When a robot vacuum stops, or its bin is carried to the waste, dust must not fall back out of the inlet. The inlet is a slot with round ends, 75 mm wide and 13 mm high, in the bin's upright front wall. Inside, the wall is flat for at least 6 mm above the slot, and the bin's floor lies 9 mm below it. In use, air and crumbs are drawn inward through the slot by a fan that gives 3,500 Pa at most, and little of that should be spent here. The bin is emptied daily for three years. 50,000 a year.

A hinged door would need pins that dust can jam. A thin film stuck along its top edge bends open in the air stream and springs shut by itself.

It is PET, 0.1 mm thick. About 5.5 mm at the top is bonded, and 16.5 mm hangs free. To lift the tip 10 mm takes roughly 8 × 10 × 0.33 / 16.5⁴, or 360 Pa, a tenth of what the fan has. A film of 0.2 mm would be eight times as stiff and take most of the suction.

The flap measures 82 by 22 mm, so it overlaps the slot by 3.5 mm at the sides and below, and the wall stops it from blowing outward. Its lower edge stays well above the bin's floor. Corners of 3 mm radius are less likely to curl or tear. It is cut from sheet.

The part in build123d (millimetres):

```python
"""Inlet flap, drawn lying flat about its own centre. In the bin it stands upright: y points up, and its centre is 1 mm above the slot's."""

import math
from build123d import *

DRAFT = 0.6
NOZZLE = (80, 18)
FLAP_T = 0.1


def sin(a):
    return math.sin(math.radians(a))


def tan(a):
    return math.tan(math.radians(a))


def poly(points, r=0):
    """A polygon, its corners rounded by r."""
    if not r:
        return Face(Wire.make_polygon(points))
    edges, ends = [], []
    for a, b, c in zip(points[-1:] + points[:-1], points, points[1:] + points[:1]):
        a, b, c = Vector(*a), Vector(*b), Vector(*c)
        u, v = (a - b).normalized(), (c - b).normalized()
        half = u.get_angle(v) / 2
        reach = r / tan(half)
        ends.append((b + u * reach, b + (u + v).normalized() * (r / sin(half) - r), b + v * reach))
    for (a, mid, b), (c, _, _) in zip(ends, ends[1:] + ends[:1]):
        edges += [Edge.make_three_point_arc(a, mid, b), *([Edge.make_line(b, c)] if (b - c).length > 1e-6 else [])]
    return Face(Wire(edges))


def rect(x0, x1, y0, y1, r=0):
    return poly([(x0, y0), (x1, y0), (x1, y1), (x0, y1)], r)


def pane(x, y, w, h, r=0):
    return rect(x - w / 2, x + w / 2, y - h / 2, y + h / 2, r)


def prism(outline, z0, z1, lean=DRAFT):
    """An outline raised from z0 to z1, where it is smaller by the draft."""
    solid = Solid.extrude(outline.moved(Pos(0, 0, z0)), (0, 0, z1 - z0))
    sides = [f for f in solid.faces() if abs(f.normal_at().Z) < 0.5]
    return solid.draft(sides, Plane((0, 0, z0), z_dir=(0, 0, z1 - z0)), lean) if lean else solid


def slab(outline, z0, z1):
    return prism(outline, z0, z1, 0)


def join(*solids):
    add(list(solids))


def cut(*solids):
    add(list(solids), mode=Mode.SUBTRACT)


def die_cut(outline, thickness, *holes):
    with BuildPart() as part:
        join(slab(outline, 0, thickness))
        for hole in holes:
            cut(slab(hole, 0, thickness))
    return part.part


result = die_cut(pane(0, 0, NOZZLE[0] + 2, NOZZLE[1] + 4, 3), FLAP_T)
```
